Forty times a year we need a belly hatch for an opening 192 mm across and 118 mm along, with a 3 mm lip inside and M3 screws at x = ±88, y = ±51 from its centre (x outboard, y forward), where the skin's inner face slopes from 64 mm below the chord plane at the inboard rear corner to 30 mm at the outboard front one. The screws' inserts sit in the opening's frame, each above a 10.8 mm recess that ends 4 mm above the skin's inner face. It carries a battery of 88 × 74 × 44 mm and 0.62 kg at (-36, 0), base at -34, under a strap with M3 screws at y = ±43; a 15 W radio of 52 × 40 mm at (52, 17), base at -32, with M3 ears at ±31 in x and a 50 × 50 × 25 mm finned heat sink below it; M6 aerials at (32, -20) and (74, -20), an M6 switch at (53, -41) and an M8 socket at (24, -42). An inverted landing at 50 g pulls the battery off with 304 N, and the range is -20 to +55 °C.

Everything here stands at its own height over a sloping skin, so I print seats and panel as one piece in PA12.

The battery rests on four crossed ribs, 4 mm thick. Their ends rise 12 mm beside it as stops, with 0.3 mm clearance. Two 9 mm posts with M3 inserts take the strap. In the landing each pulls with 152 N over about 51 mm², or 3 MPa. They end 3 mm above the battery, so a 4 mm pad under the strap is squeezed by 1 mm.

The radio's heat must leave the closed bay. A square collar with 2 mm walls holds the heat sink's base, and the panel is open below it, so on average about 14 mm of the fins' 22 mm depth stand in the airstream. The collar's rim also keeps the thermal pad in place.

Aerials, switch and socket have level pads 3 mm thick, with room for a socket spanner. The panel is 2.8 mm thick, and 1.4 mm at its rim to lie flush on the lip.

CAD program (FreeCAD, mm):

```python
"""Battery hatch. The fins of the radio's heat sink stand through it in the airstream.

x runs outboard from the aircraft's centreline, y forward from its nose, and z up from the chord plane.
The opening's centre, from which the brief measures, lies at x = 200, y = -149.
"""

import math
import FreeCAD as App
import Part
from FreeCAD import Vector

UP = Vector(0, 0, 1)
DOWN = Vector(0, 0, -1)
TOP, BELLY = 1, -1
ROWS = [(0, 3, -747, 56, 66), (160, -10, -727, 52, 59), (316, -47, -668, 42, 42), (440, -87, -611, 34, 31), (560, -131, -556, 28, 23),
        (680, -179, -522, 23, 17.5), (780, -221, -514, 20, 14.5), (900, -272, -528, 17.5, 12), (1030, -328, -557, 16, 10.7),
        (1170, -388, -602, 15, 10), (1750, -638, -830, 13.5, 9)]
HALF_SPAN, ROOT = ROWS[-1][0], ROWS[2][0]
REFLEX = 0.05  # the mean line dips behind mid-chord and rises again
WASHOUT = 7  # drop of the tip's leading edge, 2 degrees
SKIN = 1.4
SEAM = 0.12  # glue line between upper and lower skin
BATTERY_BAY = (104, 296, -208, -90)
HATCH_R = 8
HATCH_GAP = 0.5
HATCH_T = 2.8
LIP = 3
SCREW_INSET = 8
SEAT_RISE = 4
PAD = 4
SINK = 50
SINK_H = 25
HEAT_PAD_SQUEEZED = 1.6
BATTERY = (88, 74, 44)
BATTERY_AT = (164, -149, -34)
RADIO = (52, 40, 16)
RADIO_AT = (252, -132, -32)
AERIALS, MAIN_SWITCH_AT, GROUND_POWER_AT = [(232, -169), (274, -169)], (253, -190), (224, -191)


def slopes(column):
    """Slopes of a cubic spline through one column of ROWS: level at the centreline, and straight along the outer panel."""
    x, v = [r[0] for r in ROWS], [r[column] for r in ROWS]
    steps = [b - a for a, b in zip(x, x[1:])]
    rates = [(b - a) / h for a, b, h in zip(v, v[1:], steps)]
    out = [0, *rates[1:], rates[-1]]
    for _ in range(40):
        for k in range(1, len(ROWS) - 2):
            share = steps[k] / (steps[k - 1] + steps[k])
            out[k] = (share * (3 * rates[k - 1] - out[k - 1]) + (1 - share) * (3 * rates[k] - out[k + 1])) / 2
    return out


SLOPES = {c: slopes(c) for c in range(1, 5)}


def row(x):
    """Leading edge, trailing edge, height and depth at x."""
    k = min(sum(r[0] <= abs(x) for r in ROWS), len(ROWS) - 1) - 1
    a, b = ROWS[k], ROWS[k + 1]
    h = b[0] - a[0]
    t = (abs(x) - a[0]) / h
    return [(1 + 2 * t) * (1 - t) ** 2 * a[c] + t * (1 - t) ** 2 * h * SLOPES[c][k] + t * t * (3 - 2 * t) * b[c] + t * t * (t - 1) * h * SLOPES[c][k + 1] for c in range(1, 5)]


def aerofoil(x, w, side):
    """y and z of the skin's inner face at x; w is the root of the share of the chord."""
    front, back, height, depth = row(x)
    chord, u = front - SKIN - back, w * w
    full = 2.969 * w - 1.26 * u - 3.516 * u ** 2 + 2.843 * u ** 3 - 1.036 * u ** 4
    drop = WASHOUT * (max(abs(x) - ROOT, 0) / (HALF_SPAN - ROOT)) * (1 - u)
    return back + chord * (1 - u), side * (((height if side == TOP else depth) - SKIN) * full + SEAM / 2) - REFLEX * chord * u * u * (1 - u) - drop


def level(x, y, side, out=0):
    """Height at x, y of the surface that lies so far outside the skin's inner face."""
    front, back = row(x)[:2]
    w = math.sqrt(max(front - SKIN - y, 1e-4) / (front - SKIN - back))
    a, b = aerofoil(x, w - 1e-5, side), aerofoil(x, w + 1e-5, side)
    return aerofoil(x, w, side)[1] + side * out * math.hypot(1, (b[1] - a[1]) / (b[0] - a[0]))


def spread(a, b, count):
    return [a + (b - a) * k / count for k in range(count + 1)]


def between(a, b):
    """Two curves with their ends joined."""
    a0, a1 = a.valueAt(a.FirstParameter), a.valueAt(a.LastParameter)
    b0, b1 = b.valueAt(b.FirstParameter), b.valueAt(b.LastParameter)
    return Part.Wire([a, Part.makeLine(a1, b1), b, Part.makeLine(b0, a0)])


def layer(box, side, inner, outer=None):
    """Over the box (left, right, rear, front): what lies between two surfaces along the skin, or all beyond the first."""
    def curve(x, out, shift=0):
        spline = Part.BSplineCurve()
        spline.interpolate(Points=[Vector(x, y, level(x, y, side, out) + shift) for y in spread(box[2], box[3], 10)],
                           Parameters=[float(k) for k in range(11)])
        return spline.toShape()
    wires = [between(curve(x, inner), curve(x, inner, 60 * side) if outer is None else curve(x, outer)) for x in spread(box[0], box[1], 6)]
    return Part.makeLoft(wires, True, False, False, 8)


def around(x, y, across, along):
    return (x - across, x + across, y - along, y + along)


def grown(box, by):
    return (box[0] - by, box[1] + by, box[2] - by, box[3] + by)


def rod(at, way, d, length):
    """A cylinder from a point along a direction."""
    return Part.makeCylinder(d / 2, length, at, way)


def brick(xs, ys, zs):
    """A box between two values on each axis."""
    return Part.makeBox(xs[1] - xs[0], ys[1] - ys[0], zs[1] - zs[0], Vector(xs[0], ys[0], zs[0]))


def column(box, radius):
    """An upright prism through the whole depth of the aircraft, with round corners."""
    prism = brick(box[:2], box[2:], (-90, 90))
    return prism.makeFillet(radius, [e for e in prism.Edges if e.BoundBox.ZLength > 90])


def hatch_screws(bay):
    inner = grown(bay, -SCREW_INSET)
    return [Vector(x, y, round(level(x, y, BELLY) + SEAT_RISE, 1)) for x in inner[:2] for y in inner[2:]]


def hatch_blank(bay, screws, box):
    """The hatch's inner side; it still runs on downward."""
    blank = column(grown(bay, -HATCH_GAP), HATCH_R - HATCH_GAP)
    blank = blank.common(layer(box, BELLY, 0))
    pad = column(grown(bay, -LIP - 2.5), HATCH_R - LIP)
    for p in screws:
        pad = pad.cut(rod(p - Vector(0, 0, 90), UP, 16.5, 200))
    pad = pad.common(layer(box, BELLY, SKIN - HATCH_T))
    blank = blank.fuse(pad).removeSplitter()
    for p in screws:
        blank = blank.fuse(rod(p, DOWN, 10, 20))
    return blank.removeSplitter()


def hatch_face(part, screws, box):
    """Its outer face, flush with the body's skin, and the screws' seats."""
    part = part.cut(layer(box, BELLY, SKIN))
    for p in screws:
        part = part.cut(rod(p, DOWN, 3.8, 20))
        part = part.cut(rod(p - Vector(0, 0, 2), DOWN, 6.6, 20))
    return part


def post(part, x, y, top, d=11):
    """A post on a hatch, for an insert."""
    at = Vector(x, y, top)
    part = part.fuse(rod(at, DOWN, d, top - level(x, y, BELLY) + 6)).removeSplitter()
    return part.cut(rod(at, DOWN, 4, 7))


def panel_seat(at):
    """The outer face of a level pad, 3 thick, for a part with a panel nut."""
    return Vector(*at, round(level(*at, BELLY, SKIN) - 2.5, 1))


def panel_pad(part, at, d):
    p = panel_seat(at)
    part = part.fuse(rod(p, UP, d + 17, 7)).removeSplitter()
    part = part.cut(rod(p + Vector(0, 0, 3), UP, d + 13, 20))  # room for a socket spanner
    return part.cut(rod(p, UP, d + 0.3, 3))


def sink_collar(part, top, depth, size=SINK):
    """The heat sink's base is glued into it, and its rim keeps the thermal pad in place."""
    zs = (top.z - depth, top.z + HEAT_PAD_SQUEEZED / 2)
    outside = around(top.x, top.y, size / 2 + 2.2, size / 2 + 2.2)
    inside = around(top.x, top.y, size / 2 + 0.2, size / 2 + 0.2)
    part = part.fuse(brick(outside[:2], outside[2:], zs)).removeSplitter()
    return part.cut(brick(inside[:2], inside[2:], zs))


def ear_screws(size, at=(0, 0, 0)):
    """Of a unit that has an ear at each end."""
    return [Vector(*at) + Vector(k * (size[0] / 2 + 5), 0, 0) for k in (1, -1)]


def clamp_screws():
    x, y, z = BATTERY_AT
    return [Vector(x, y + k * (BATTERY[1] / 2 + 6), z + BATTERY[2] + PAD - 1) for k in (1, -1)]


RADIO_SINK = Vector(*RADIO_AT) - Vector(0, 0, HEAT_PAD_SQUEEZED)

screws, box = hatch_screws(BATTERY_BAY), grown(BATTERY_BAY, 2)
x, y, z = BATTERY_AT
pocket = around(x, y, BATTERY[0] / 2 + 0.3, BATTERY[1] / 2 + 0.3)

hatch = hatch_blank(BATTERY_BAY, screws, box)
for k in (-22, 22):
    hatch = hatch.fuse(brick((pocket[0] - 3, pocket[1] + 3), (y + k - 2, y + k + 2), (-75, z + 12)))
    hatch = hatch.fuse(brick((x + k - 2, x + k + 2), (pocket[2] - 3, pocket[3] + 3), (-75, z + 12)))
hatch = hatch.removeSplitter()
hatch = hatch.cut(brick(pocket[:2], pocket[2:], (z, z + 20)))
for p in clamp_screws() + ear_screws(RADIO, RADIO_AT):
    hatch = post(hatch, p.x, p.y, p.z, 9)
hatch = sink_collar(hatch, RADIO_SINK, SINK_H)
hatch = hatch_face(hatch, screws, box)
for at in (*AERIALS, MAIN_SWITCH_AT):
    hatch = panel_pad(hatch, at, 6)
hatch = panel_pad(hatch, GROUND_POWER_AT, 8)

result = hatch.removeSplitter()
Part.show(result)
```
